- Holds the rubber safety edge across the nose of a driverless vehicle.
- Datum: the centre of the nose's arc, on the vehicle's centre line; heights from the floor.
- The safety edge has a curved back of 450 mm radius, spans 26.5° to each side and lies between 40 and 88 mm high. Its M5 threads are at -18°, 0° and +18°, at height 64.
- Two 2.5 mm sensor leads leave its back at 12°, near the same height.
- Above is a 6 mm steel floor plate, underside at 100 mm, whose front edge follows the same 450 mm arc.
- The body's side walls have their inner faces 202 mm from the centre line.
- Nothing may hang lower than 25 mm.
- Worst load: the vehicle pushes against an obstacle with 800 N at height 64.
- Dry hall; 400 a year.

The safety edge needs a continuous curved backing that hangs from the floor plate. I cut a strip of 4 mm S235, roll it to a 450 mm outer radius and weld its top edge under the floor. Rolling needs no tool of its own, which suits 400 a year.

The strip runs from 30 to 100 mm, so the whole back of the rubber is supported. Its ends stop 0.2 mm short of the side walls, so that it goes in between them without fitting.

The push of 800 N acts 36 mm below the weld. A post can take all of it at one spot, and spread at 45° it then reaches 72 mm of the strip's width at the weld. Taken as a flat plate, that section has 72 x 4² / 6 = 192 mm³, so the stress is 150 MPa, and S235 yields at 235 MPa. The curve only makes it stiffer. The top edge needs an unbroken seam along both faces, because a fillet on one face alone would be bent open at its root.

At a free end the push spreads to one side only, over 36 mm, and the stress doubles to 300 MPa: the strip would stay bent. Welding the top edge alone is therefore not enough, and each end must also be welded to its side wall, from inside.

Three 5.5 mm holes take the M5 screws from inside. A 12 mm hole at 12° lets both leads through. The steel is powder-coated after welding.

CAD program (build123d, mm):

```python
"""Bumper carrier. The origin is on the floor under the vehicle's middle, y points to the nose and the arc's centre is at y = 298.
Positive angles turn toward -x."""

from math import acos, asin, cos, degrees, radians, sin, tan
from build123d import *

HALF_WIDTH, SIDE_T, CLEARANCE = 210, 8, 30
INSIDE = HALF_WIDTH - SIDE_T
LEDGE_Z = 106
FLOOR_T = 6
BUMPER_R = 450
BUMPER_CENTRE = 298
BUMPER_Z = (40, 88)
CARRIER_T = 4
BUMPER_SCREW_ANGLES = (-18, 0, 18)
CLEAR = {3: 3.4, 4: 4.5, 5: 5.5, 6: 6.6, 8: 9}
CUT = Mode.SUBTRACT
X, Y, Z = Vector(1, 0, 0), Vector(0, 1, 0), Vector(0, 0, 1)
WAY = {"x": X, "y": Y, "z": Z}


def point(axis, at, spot):
    u, v = spot[:2]
    return Vector({"x": (at, u, v), "y": (u, at, v), "z": (u, v, at)}[axis])


def polar(r, angle, centre=(0, 0)):
    return centre[0] + r * cos(radians(angle)), centre[1] + r * sin(radians(angle))


def sketch(axis, at, outline):
    """A closed outline. A third number rounds that corner, a negative one chamfers it; "arc" marks a point on an arc."""
    spots, nodes = [point(axis, at, p) for p in outline], []
    for k, corner in enumerate(outline):
        here, r = spots[k], corner[2] if len(corner) > 2 else 0
        if r == "arc" or not r:
            nodes.append((here, r == "arc"))
            continue
        back, on = (spots[k - 1] - here).normalized(), (spots[(k + 1) % len(spots)] - here).normalized()
        half = acos(back.dot(on)) / 2
        reach = r / tan(half) if r > 0 else -r
        bulge = [(here + (back + on).normalized() * (r / sin(half) - r), True)] if r > 0 else []
        nodes += [(here + back * reach, False), *bulge, (here + on * reach, False)]
    edges = []
    for k, (here, on_arc) in enumerate(nodes):
        after, arc_next = nodes[(k + 1) % len(nodes)]
        if on_arc:
            edges.append(Edge.make_three_point_arc(nodes[k - 1][0], here, after))
        elif not arc_next and (after - here).length > 1e-6:
            edges.append(Edge.make_line(here, after))
    return Face(Wire(edges))


def prism(axis, a, b, *outlines, mode=Mode.ADD):
    extrude([sketch(axis, a, o) for o in outlines], amount=abs(b - a), dir=WAY[axis] * (1 if b > a else -1), mode=mode)


def bumper_plane(angle):
    """On the carrier's inner face, z toward the middle of its arc."""
    return Pos(0, BUMPER_CENTRE, sum(BUMPER_Z) / 2) * Rot(0, 0, angle) * Pos(0, BUMPER_R - CARRIER_T, 0) * Rot(90, 0, 0)


angle, centre = degrees(asin((INSIDE - 0.2) / BUMPER_R)), (0, BUMPER_CENTRE)
arc = lambda r, way: [polar(r, 90 - way * angle, centre), (*polar(r, 90, centre), "arc"), polar(r, 90 + way * angle, centre)]
with BuildPart() as carrier:
    prism("z", CLEARANCE, LEDGE_Z - FLOOR_T, arc(BUMPER_R, 1) + arc(BUMPER_R - CARRIER_T, -1))
    with Locations(*[bumper_plane(a) for a in BUMPER_SCREW_ANGLES]):
        Cylinder(CLEAR[5] / 2, 3 * CARRIER_T, mode=CUT)
    with Locations(bumper_plane(12)):
        Cylinder(6, 3 * CARRIER_T, mode=CUT)

result = carrier.part
```
